- Keeps the inner rings of two ball bearings apart on a spindle, and turns with them at 200 rpm.
- The bearings are 6001. Their inner rings are 12 mm in the bore and 17.1 mm outside.
- The outer rings sit on housing shoulders 21 mm apart, and the housing's bore between them is 24 mm.
- The shaft's bearing seat is 12.01 mm and runs through the spacer.
- A shaft nut clamps rings and spacer together with up to 3,000 N.
- It goes on by hand. Thirty a year.

Length is what matters: 21 mm, the same as between the housing's shoulders. If it were shorter, the nut would squeeze the bearings; if longer, the shaft would have play. The piece is therefore turned, drilled and parted off, then faced to length, with both ends square to the bore.

The outside is 16 mm. That covers most of each inner ring's face but stays clear of the outer ring, which stands still. The bore is 12.2 mm, so it slides over the 12.01 mm seat by hand and leaves the bearings to centre the shaft.

The ring that remains has an area of 84 mm², and 3,000 N presses it with 36 MPa, so it shortens very little. Stainless 303 turns freely and needs no coating, which would only disturb the length.

The model, in FreeCAD:

```python
"""Bearing spacer."""

import FreeCAD as App
import Part
from FreeCAD import Vector

BEARING_W = 8
CARTRIDGE_L = 37
COLLAR_D = 16
SPACER_BORE = 12.2

spacer = Part.makeCylinder(COLLAR_D / 2, CARTRIDGE_L - 2 * BEARING_W)
spacer = spacer.cut(Part.makeCylinder(SPACER_BORE / 2, CARTRIDGE_L))

result = spacer
Part.show(result)
```
